- Four of these hold a drone's camera gimbal under its frame, and let it come off in the field.
- Each goes on a fixed M4 stud that points down. The stud reaches 12 mm below a 1.5 mm aluminium plate, whose hole is 4.5 mm.
- Weight on the plate is about 1.3 kg; a 3 g landing puts some 10 N on each nut.
- Fingers, perhaps gloved, turn it from below. It must also take a firmer final turn than fingers give.
- Loose leads hang nearby and mustn't catch on it.
- Rotors shake it all through the flight.
- Outdoors, dry. Needed: 400 a year.

10 N is nothing for an M4 thread, so grip and handling decide the shape. I turn a ball on a neck from 6061-T6 bar, working from both ends, and anodise it with the thread masked.

The ball is 13 mm across, big enough for gloved fingers, and has no wings or corners to catch a lead. Its centre is 10 mm below the plate, so the neck leaves about 4.5 mm for fingertips above it. The neck is 7 mm thick: 1.5 mm of wall round the thread, and a ring wide enough to bear on the plate round its 4.5 mm hole.

The thread runs right through and takes all 12 mm of stud. A 2 mm cross hole, 12.5 mm from the seat, takes a pin 4 mm deep from either side for the final turn. Nothing else locks the nut against vibration, so tightness belongs on the preflight list.

CAD program (CadQuery, mm):

```python
"""Thumb nut. Its seat against the plate is at z = 0, and +z points down in use."""

import cadquery as cq

THUMB_D = 13
THUMB_NECK_D = 7
THUMB_BALL_Z = 10
TOMMY_D, TOMMY_Z = 2, 12.5  # a cross hole to tighten each thumb nut by

ball = cq.Workplane("XY", origin=(0, 0, THUMB_BALL_Z)).sphere(THUMB_D / 2)
bore = cq.Workplane("XY").circle(2).extrude(THUMB_BALL_Z + THUMB_D)
tommy = (
    cq.Workplane("XZ", origin=(0, 0, TOMMY_Z))
    .circle(TOMMY_D / 2)
    .extrude(THUMB_D, both=True)
)

nut = (
    cq.Workplane("XY")
    .circle(THUMB_NECK_D / 2)
    .extrude(THUMB_BALL_Z)
    .union(ball)
    .cut(bore)
    .cut(tommy)
)

result = nut
```
